Two push buttons, power and mode, sit in the deck of a pool robot. Design what the thumb presses; it must also keep water away from the switches.

Heights are from the deck's upper face, x and y from the middle between the buttons, in mm. The deck has a 30 hole under each button, at x ±30. Above it lies a fixed frame: underside at 1.2, face at 2.7, raised rim at 4.3, with 24.4 holes over the buttons. Between deck and frame is a round-ended pocket, 100.8 x 40.8. Four 6 mm posts cross it at (±13, ±11), and a 3.9 mm light guide at the centre. The frame is glued to the deck along its edge, and the light guide's lens into the frame, so water can come in only round the buttons.

The switch tops are at -3 and close after about 0.3 of travel. Expect sun, chlorinated splashes and wet hands. Yearly need: 20,000.

One silicone moulding does both jobs: it springs, seals and stands the sun. Separate buttons would each need a spring and a seal.

A 1 mm mat, 99.6 x 39.6 mm, lies in the pocket. Round each button a bead 0.55 mm high meets the frame, which leaves it only 0.2 mm, so it is squeezed by 0.35. The bead runs at a radius of 15.9 mm, outside the deck's 30 mm hole, so the deck backs it up.

The buttons are 24 mm across, with 0.2 mm of air in the frame. The 3 mm of free mat between button and hole edge is the spring. Each tip ends at -2.5, half a millimetre above its switch, so the mat's own sag does not press it; a push of 0.8 mm closes it.

The tops stand 0.3 mm above the frame's face but below its rim, and are dished by 0.9 mm so that a thumb finds them.

The model, in build123d:

```python
"""Keypad. Both buttons on one silicone mat; a bead round each seals against the bezel, which is the fixed frame.
The deck's upper face, from which the brief measures heights, is at z = PANEL_Z = 171.5, not at DECK_Z."""

from build123d import *

DECK_Z = 174
PANEL_T = 2.5
PANEL_Z = DECK_Z - PANEL_T
BOSS_D = 6
BEZEL_W = 104
BEZEL_L = 44
BEZEL_FACE_Z = 174.2
BUTTON_X = 30
BUTTON_D = 24
BUTTON_DISH = 0.9
MAT_T = 1
MAT_BEAD = 0.55
MAT_WEB = 3
BUTTON_GAP = 0.5
LIGHT_PIPE_D = 4
BEZEL_SCREWS = [(x, y) for x in (-13, 13) for y in (-11, 11)]
BUTTON_BOARD_TOP = 163.5
SWITCH_H = 5


def plan(w, l, r=0, z=0, at=(0, 0)):
    """A level rectangle with corners r; an oblong if r is half its width."""
    with BuildSketch(Plane.XY.offset(z)) as sketch:
        with Locations(at):
            if not r:
                Rectangle(w, l)
            elif 2 * r >= min(w, l):
                SlotOverall(max(w, l), min(w, l), rotation=90 * (l > w))
            else:
                RectangleRounded(w, l, r)
    return sketch.sketch


def circles(d, z=0, at=((0, 0),)):
    with BuildSketch(Plane.XY.offset(z)) as sketch:
        with Locations(*at):
            Circle(d / 2)
    return sketch.sketch


def polygon(points, plane=Plane.XY):
    """A point with a third number is a corner of that radius."""
    with BuildSketch(plane) as sketch:
        with BuildLine():
            Polyline(*[p[:2] for p in points], close=True)
        make_face()
        for x, y, r in (p for p in points if len(p) > 2):
            fillet(sketch.vertices().sort_by_distance((x, y, 0))[0], r)
    return sketch.sketch


def turned(points):
    """A profile of (radius, z) revolved about z."""
    with BuildPart() as body:
        revolve(polygon(points, Plane.XZ), Axis.Z)
    return body.part


r, top, tip = BUTTON_D / 2, BEZEL_FACE_Z + 0.3, BUTTON_BOARD_TOP + SWITCH_H + BUTTON_GAP
bead, face = r + MAT_WEB + 0.9, PANEL_Z + MAT_T
with BuildPart() as button:
    with BuildSketch(Plane.XZ):
        with BuildLine():
            Polyline((0, top - BUTTON_DISH), (0, tip), (2.8, tip), (3, PANEL_Z), (r, PANEL_Z), (r - 0.05, top), (r - 0.6, top))
            TangentArc((0, top - BUTTON_DISH), (r - 0.6, top), tangent=(1, 0))
        make_face()
    revolve(axis=Axis.Z)
    add(turned([(bead - 0.6, face), (bead + 0.6, face), (bead + 0.2, face + MAT_BEAD), (bead - 0.2, face + MAT_BEAD)]))
with BuildPart() as keypad:
    extrude(plan(BEZEL_W - 4.4, BEZEL_L - 4.4, BEZEL_L, PANEL_Z), MAT_T)
    extrude(circles(BOSS_D + 0.1, PANEL_Z, BEZEL_SCREWS), MAT_T, mode=Mode.SUBTRACT)
    extrude(circles(LIGHT_PIPE_D + 0.1, PANEL_Z), MAT_T, mode=Mode.SUBTRACT)
    with Locations((BUTTON_X, 0), (-BUTTON_X, 0)):
        add(button.part)

result = keypad.part
```
